On the shoulder shaft of a robot arm, a crank disc sits beside one of the arm's ball bearings. Something must keep the two apart, and turn with the shaft.

- Shaft: 24.99 mm in diameter.
- Measured from the disc's middle plane, its hub ends at 11 mm and the bearing's inner ring begins at 48 mm.
- The hub is 42 mm across. The inner ring's face is 28.8 mm across, and the bearing's seal and outer ring must not be rubbed. The seal lies 0.3 mm below the rings' faces, and the outer ring's face begins at 33.8 mm across.
- Load: light end pressure only; the disc's torque goes through a key.
- Volume: 150 a year.

The gap is 48 − 11 = 37 mm, and that is the length. The piece carries no torque, so a thin aluminium sleeve will do. I turn it from 6061 tube and face it to length in a second chucking, which saves drilling out a solid bar.

The bore is 25.1 mm, 0.11 mm over the shaft, so it slides on by hand over the whole length. The outside is 29 mm. That covers the full face of the bearing's inner ring and stays clear of the outer ring. It reaches 0.1 mm over the seal all round, but the seal lies 0.3 mm deeper, so the two don't rub. The wall comes to just under 2 mm, stiff enough to be gripped and faced. Both ends are plain and alike, so it can't be fitted the wrong way round.

The model, in OpenSCAD:

```openscad
// Disc spacer. z = 0 is its end on the disc's hub, 11 mm from the disc's middle plane.

$fn = 96;

shaft_d = 25;
collar_d = 29;
arm_in = 47;
arm_t = 8;
arm_out = arm_in + arm_t;
disc_t = 10;
disc_hub = 6;
eps = 0.01;

inside = shaft_d;
outside = collar_d;
length = arm_out - 7 - disc_t / 2 - disc_hub;

difference() {
    cylinder(d = outside, h = length);
    translate([0, 0, -eps])
        cylinder(d = inside + 0.1, h = length + 2 * eps);
}
```
